This part takes the drive from a servo motor to the first wheel of a robot's base axis. The motor hangs shaft-down; measured from its flange, the Ø32 shaft has a shoulder at 8 mm, ends at 55 mm and carries a 10 mm key and an M8 thread in its end. The wheel has 112 teeth of module 2.5 at 20°, lies 170 mm from the shaft's axis, and its teeth stand between 46 and 66 mm below the flange. Torque is 30 N·m without end and 49 N·m at peak, both ways, at up to 3,500 rpm in grease. Motor and part go in together through a Ø72 hole. Our shop can't grind teeth. We build 2,000 robots a year, with one in each.

Centre distance and wheel settle the teeth: 2 × 170 / 2.5 − 112 = 24. The tip diameter is 65 mm, which passes the Ø72 hole.

The wheel reaches 11 mm past the shaft's end, so the pinion is a sleeve 59 mm long with a 22 mm toothed rim at its far end, 1 mm wider than the wheel on either side. Behind the rim the shank drops to Ø50, below the tooth roots, so the hob runs out freely. A keyway takes the torque, and a washer on the end face draws the sleeve against the shoulder.

At peak each tooth carries 49 / 0.03 = 1,630 N, which is about 97 MPa at the root over the wheel's 20 mm. Case-hardened 16MnCr5 takes that easily, and the hard skin matters more for wear. The blank is turned, broached, hobbed and hardened. Only then is the bore ground, so that it runs true after hardening; the teeth stay as hobbed.

CAD program (CadQuery, mm):

```python
"""J1 pinion. z = 0 on the shaft's shoulder, 8 mm from the motor's flange; +z runs toward the shaft's end, which points down in the robot."""

import math
import cadquery as cq

LEAD = 0.8  # lead-in chamfer
EDGE = 0.5


def polar(radius, angle):
    return radius * math.cos(math.radians(angle)), radius * math.sin(math.radians(angle))


shaft, key, key_rise = 32, 10, 3
module, teeth = 2.5, 24
tip = module * (teeth / 2 + 1)
J1_PINION_LENGTH, PINION_FACE = 59, 22


def flank(thinner, radii):
    """Half of a 20 degree involute tooth's angle, at each radius."""
    pitch_r = module * teeth / 2
    base_r = pitch_r * math.cos(math.radians(20))
    involute = lambda r: math.tan(a := math.acos(min(base_r / r, 1))) - a
    return [math.degrees((math.pi * module / 2 - thinner) / (2 * pitch_r) + involute(pitch_r) - involute(r)) for r in radii]


backlash = 0.02 * module


def toothed(sketch):
    """Draws the outline of a spur gear, a tooth on +x."""
    root = tip - 2.25 * module
    start = module * teeth / 2 * math.cos(math.radians(20))
    middle = (start + tip) / 2
    low, mid, high = flank(backlash, [start, middle, tip])
    step = 360 / teeth
    sketch = sketch.moveTo(*polar(root, -low))
    for k in range(teeth):
        at = k * step
        sketch = (
            sketch.lineTo(*polar(start, at - low))
            .threePointArc(polar(middle, at - mid), polar(tip, at - high))
            .lineTo(*polar(tip, at + high))
            .threePointArc(polar(middle, at + mid), polar(start, at + low))
            .lineTo(*polar(root, at + low))
        )
        if k < teeth - 1:
            sketch = sketch.lineTo(*polar(root, at + step - low))
    return sketch.close()


def hobbed(low, high):
    """The ring of tooth gaps to cut from the blank."""
    ring = cq.Workplane("XY", origin=(0, 0, low)).circle(tip + 0.5)
    return toothed(ring).extrude(high - low)


length = J1_PINION_LENGTH
bore, shank = shaft / 2, tip - 3 * module
shoulder = length - PINION_FACE
keyway_top = shaft / 2 + key_rise + 0.3

# (radius, height) corners, chamfers included
pinion_outline = [
    (bore, EDGE),
    (bore + EDGE, 0),
    (shank - EDGE, 0),
    (shank, EDGE),
    (shank, shoulder),
    (tip - EDGE, shoulder),
    (tip, shoulder + EDGE),
    (tip, length - LEAD),
    (tip - LEAD, length),
    (bore + EDGE, length),
    (bore, length - EDGE),
]

keyway = cq.Workplane("XY").box(keyway_top, key, length, centered=(False, True, False))

result = (
    cq.Workplane("XZ")
    .polyline(pinion_outline)
    .close()
    .revolve(360, (0, 0, 0), (0, 1, 0))
    .cut(hobbed(shoulder, length))
    .cut(keyway)
)
```
